There is a round opening in the upper skin of each drone wing, over the elevon's servo, and it has to be closed for good without a step in the airflow.

The opening is 35.4 mm across, cut square to the wing's chord plane. The skin is 1 mm thick and slopes at 5.6° to that plane. Under it, 7 mm is free before the servo's mounting begins. The closure can be put in from inside before the wing's two skins are joined.

At 600 km/h suction may reach 17 kPa. Sun, rain and dust. 240 a year.

Suction pulls outward with 17 kPa x 962 mm² = 16 N, so the plug goes in from inside and has a flange that the air presses against the skin. The glue then has little to do.

The plug is 35 mm across, 0.2 mm clear of the opening all round. Its rim runs square to the chord plane, as the opening does, while its faces lean by 5.6° to lie with the skin. That small skew makes it awkward to turn but costs nothing in nylon powder printing.

The flange is 40 mm across and 1 mm thick, with 0.075 mm left for epoxy. The middle is about 2.1 mm thick and comes up flush with the outer surface. Nothing reaches more than about 1.1 mm below the skin, well within the 7 mm.

The part in build123d (millimetres):

```python
"""Port. A round plug, bonded flush into the upper skin over the servo. The origin is on the skin's inner face, at the middle of the opening; Z points up, square to the chord plane, and X aft, square to the swept trailing edge, the way the skin falls."""

import math
from build123d import *

def cos(degrees):
    return math.cos(math.radians(degrees))


FOIL_SKIN = 1  # thickness of the wing's skin
BOND = 0.15  # epoxy line
TE_SWEEP = 33
HALF_THICK, CREST, WEDGE = 0.043, 0.38, 0.58  # inside the skin: elliptic to the crest, flat from WEDGE of the chord
SLOPE = HALF_THICK / (1 - (CREST + WEDGE) / 2)
PORT_D = 35
ELEVON_SLOPE = SLOPE / cos(TE_SWEEP)

lean = math.degrees(math.atan(ELEVON_SLOPE))
with BuildPart() as port:
    Cylinder(PORT_D / 2, 12)
    with Locations(Rot(0, lean, 0) * Pos(0, 0, -BOND / 2 - 0.75)):
        Cylinder(PORT_D / 2 + 2.5, 1.5)
    with Locations(Rot(0, lean, 0) * Pos(0, 0, -BOND / 4)):
        Box(50, 50, 2 * FOIL_SKIN + BOND / 2, mode=Mode.INTERSECT)

result = port.part
```
